The head of our underwater gripper guides a pull rod and carries three fingers. Quantity: 20 a year, in seawater and sand at 0.3 MPa.

Datum is the end of the 28 mm barrel that it plugs into. The barrel's bore is 25.6 mm for 9 mm, then tapers within 1.5 mm to 24.5 mm. It has three M3 clearance holes 6 mm in, and a bearing, 24 mm outside, whose face lies 28 mm in and must be kept there.

The rod is 9.94 mm thick and slides 5.8 mm. Its two O-rings travel between 6 and 21 mm ahead of the datum. A circlip on it, 16.2 mm across, must meet a stop 11.65 mm behind the datum when the jaws are open; a nut on a 12 mm washer turns behind that. In front the rod carries a 22 mm spool that comes back to 30 mm ahead.

The fingers are 5 mm thick and swing on 3 mm pins, 34 mm ahead, at radius 17.5 mm, 120° apart. They reach 4.5 mm behind their pins. The rod pulls with 840 N, and one blocked finger may take it all.

One piece of 6061 keeps rod bore and pivots true to each other. It is turned and reamed first; then the arms and finger slots are milled and the pivots drilled in a jig.

The rear spigot ends 27.9 mm behind the datum, which gives the bearing 0.1 mm of play. It carries one O-ring of 1.5 mm cord, and its three M3 threads sit in the wide mouth, clear of the seal. Those threads are blind, with 1.45 mm left over the rod's bore.

Inside, an 18.5 mm bore clears nut and circlip and ends in the stop. From there a 10 mm bore guides and seals the rod to 25.6 mm ahead, past the O-rings' furthest travel. A 23 mm recess takes the spool.

Outside, a cone widens the head from 28 to 45 mm, and flutes cut it back to three arms 13 mm wide. Each ends in two lugs, 3.9 mm thick, either side of a 5.2 mm slot. If one finger takes all 840 N, its pin presses with 840 / (2 × 3.9 × 3) = 36 MPa.

The part in CadQuery (millimetres):

```python
"""Gripper head. z runs forward, towards the fingers; the brief's datum, the barrel's end, lies at z = 128."""

import math
import cadquery as cq

EDGE = 0.5  # lead-in on turned edges
LEAD_IN = 20  # slope of the ramp that takes an O-ring into its bore
SLIP = 0.08  # taken off a spigot that carries O-rings
END_PLAY = 0.1  # beside a bearing's outer ring
PITCH = {3: 0.5}
GLAND = {1.5: (1.2, 2)}  # O-ring cord: depth and width of its groove


def polar(r, angle, z=0):
    return cq.Vector(r * math.cos(math.radians(angle)), r * math.sin(math.radians(angle)), z)


def spaced(count, first=0):
    return [first + k * 360 / count for k in range(count)]


def ramp(mouth, bore):
    """The length of the lead-in from a mouth, which an O-ring passes unsqueezed, to the bore in which it seals."""
    return round((mouth - bore) / 2 / math.tan(math.radians(LEAD_IN)), 1)


def stepped(start, *steps, edge=EDGE, bore=False):
    """A turned contour as (diameter, z) points, with its outer edges broken.
    A step (d, z) runs straight to z; a step (d, z, d_end) is a cone."""
    way, points, z = -1 if bore else 1, [], start
    for k, (d, end, *cone) in enumerate(steps):
        last = cone[0] if cone else d
        lower = k == 0 or way * (d - (steps[k - 1][2:] or steps[k - 1])[0]) > 2 * edge
        upper = k == len(steps) - 1 or way * (last - steps[k + 1][0]) > 2 * edge
        points += [(d - way * 2 * edge, z), (d, z + edge)] if lower and not cone else [(d, z)]
        points += [(last, end - edge), (last - way * 2 * edge, end)] if upper and not cone else [(last, end)]
        z = end
    return [p for k, p in enumerate(points) if k == 0 or p != points[k - 1]]


def turned(contour):
    """The solid between a contour and the z axis."""
    points = [(0, contour[0][1]), *[(d / 2, z) for d, z in contour], (0, contour[-1][1])]
    return cq.Workplane("XZ").polyline(points).close().revolve(360, (0, 0), (0, 1))


def plain(at, along, d, depth, mouth=()):
    """What a drill takes out, with its point beyond the depth."""
    point = d / 2 / math.tan(math.radians(59))
    contour = [*(mouth or [(d, -1)]), (d, depth), (0, depth + point)]
    profile = [(0, -1), *[(width / 2, z) for width, z in contour]]
    cutter = cq.Workplane("XZ").polyline(profile).close().revolve(360, (0, 0), (0, 1))
    return cq.Workplane(obj=cutter.val().moved(cq.Location(cq.Plane(origin=at, normal=along))))


def tapped(at, along, size, thread):
    """A thread of that depth, drilled two pitches deeper."""
    d = round(size - PITCH[size], 1)
    return plain(at, along, d, thread + 2 * PITCH[size], [(size, -1), (size, thread), (d, thread)])


BARREL_D = 28
BARREL_END = 128
GRIP_BEARING = (8, 24, 8)
GRIP_BEARING_AT = 92
HEAD_FROM = GRIP_BEARING_AT + GRIP_BEARING[2]
HEAD_SEAT = 24.5
HEAD_MOUTH = 25.6
HEAD_PILOT = 119
HEAD_SCREW_AT = 122
ROD_D = 10
ROD_MOUTH = 11
ROD_FROM = 110
SPOOL_D = 22
PIVOT_R = 17.5
PIVOT_AT = 162
HEEL = (-10.5, 4)
JAW_PIN = 3
JAW_SLOT = 5.2
FINGER_OPEN = 20
HEEL_ARM, HEEL_ANGLE = math.hypot(*HEEL), math.atan2(HEEL[1], -HEEL[0])
ROD_TRAVEL = HEEL_ARM * math.sin(HEEL_ANGLE + math.radians(FINGER_OPEN)) - HEEL[1]
ROD_CIRCLIP_T = 1  # DIN 471; it meets the head's shoulder when the jaws are open
ROD_GROOVE_AT = ROD_FROM + 2
ROD_STOP = ROD_GROOVE_AT + ROD_CIRCLIP_T + round(ROD_TRAVEL, 2)
HEAD_D, HEAD_NECK, HEAD_FLOOR, HEAD_END, HEAD_ARM, HEAD_CORE = 45, 138, 155, 167, 13, 29
HEAD_OUT = stepped(
    HEAD_FROM + END_PLAY,
    (HEAD_SEAT - SLIP, HEAD_PILOT),
    (HEAD_MOUTH - SLIP, BARREL_END),
    (BARREL_D, HEAD_NECK),
    (BARREL_D, HEAD_NECK + 10, HEAD_D),
    (HEAD_D, HEAD_END),
)
HEAD_BORE = stepped(
    HEAD_FROM + END_PLAY,
    (18.5, ROD_STOP),
    (ROD_D, HEAD_FLOOR - ramp(ROD_MOUTH, ROD_D)),
    (ROD_D, HEAD_FLOOR, ROD_MOUTH),
    (SPOOL_D + 1, HEAD_END),
    bore=True,
)
HEAD_GLAND_AT = 112


def head_arms(z, width, core=0):
    """Three arms of that width, from z to the head's end, which run out past the head's rim."""
    height = HEAD_END - z
    arm = cq.Workplane("XY", origin=(0, 0, z)).box(HEAD_D / 2 + 2, width, height, centered=(False, True, False))
    arms = arm
    for angle in spaced(3)[1:]:
        arms = arms.union(arm.rotate((0, 0, 0), (0, 0, 1), angle))
    if core:
        arms = arms.union(cq.Workplane("XY", origin=(0, 0, z)).circle(core / 2).extrude(height))
        arms = (
            arms.edges("|Z")
            .filter(lambda e: abs(math.hypot(e.Center().x, e.Center().y) - core / 2) < 0.01)
            .fillet(4.5)
        )
    return arms


def around(z, arms):
    """All that lies beside the arms, from z to the head's end."""
    return cq.Workplane("XY", origin=(0, 0, z)).circle(HEAD_D).extrude(HEAD_END - z).cut(arms)


head = turned(HEAD_OUT).cut(turned(HEAD_BORE))

gland_depth, gland_width = GLAND[1.5]
head = head.cut(
    cq.Workplane("XY", origin=(0, 0, HEAD_GLAND_AT))
    .circle((HEAD_SEAT + 1) / 2)
    .circle(HEAD_SEAT / 2 - gland_depth)
    .extrude(gland_width)
)

# flutes between the arms
head = head.cut(around(HEAD_NECK, head_arms(HEAD_NECK, HEAD_ARM, HEAD_CORE)))

# each arm ends in two lugs
head = head.cut(around(HEAD_FLOOR, head_arms(HEAD_FLOOR, HEAD_ARM)))
head = head.cut(head_arms(HEAD_FLOOR, JAW_SLOT))

for a in spaced(3):
    head = head.cut(tapped(polar(HEAD_MOUTH / 2, a, HEAD_SCREW_AT), polar(-1, a), 3, 4.6))
    pivot = polar(PIVOT_R, a, PIVOT_AT) + polar(HEAD_ARM / 2, a + 90)
    head = head.cut(plain(pivot, polar(-1, a + 90), JAW_PIN + 0.1, HEAD_ARM + 1))

result = head
```
